Each air cylinder needs its type and pressure limit where a fitter can read them. Datum: the long edge where the body's flat top land meets its corner bevel.
- Land: flat for 8.7 mm inward from that edge, then it slopes away.
- Bevel: falls at 45° from the edge, flat for 3.9 mm.
- The edge itself is rounded at 0.4 mm; the surface is hard anodised aluminium.
- Print area: at least 23 × 9.5 mm, in one piece
- It must not lift at the ends or corners when wiped with an oily cloth.
- 5 to 60 °C, indoors
- Supplied flat and applied by hand, 20,000 a year

The print needs 9.5 mm of height, but the land offers only 8.7 mm. So the label goes over the edge: 7.5 mm lies on the land and 3 mm on the bevel. With the bend between them, the blank is 10.8 mm high and 26 mm long.

On the land, about 1 mm stays free before the slope. On the bevel 0.9 mm stays free, so no edge hangs over a change of surface where a cloth could catch it.

PET film, 0.1 mm thick and self-adhesive, resists oil and follows the 0.4 mm radius as it is pressed down. It needs no crease beforehand and can be supplied flat. The blanks are die-cut from a web. Their corners are rounded at 1 mm, as sharp ones peel first.

CAD program (CadQuery, mm):

```python
"""Label. Lies on z = 0 toward -Y, and folds down over the corner's 45 degree edge at y = 0."""

import math

import cadquery as cq

DIE_R = 0.4
LABEL_L = 26
LABEL_W = 7.5
LABEL_WRAP = 3
LABEL_T = 0.1
LABEL_R = 1

fold = (DIE_R * math.sin(math.radians(45)), DIE_R * (math.cos(math.radians(45)) - 1))

label = (
    cq.Workplane("YZ")
    .moveTo(-LABEL_W, 0)
    .lineTo(0, 0)
    .tangentArcPoint(fold, relative=False)
    .polarLine(LABEL_WRAP, -45)
    .polarLine(LABEL_T, 45)
    .polarLine(LABEL_WRAP, 135)
    .tangentArcPoint((0, LABEL_T), relative=False)
    .lineTo(-LABEL_W, LABEL_T)
    .close()
    .extrude(LABEL_L / 2, both=True)
    .edges()
    .filter(lambda edge: abs(edge.Length() - LABEL_T) < 0.001)
    .fillet(LABEL_R)
)

result = label
```
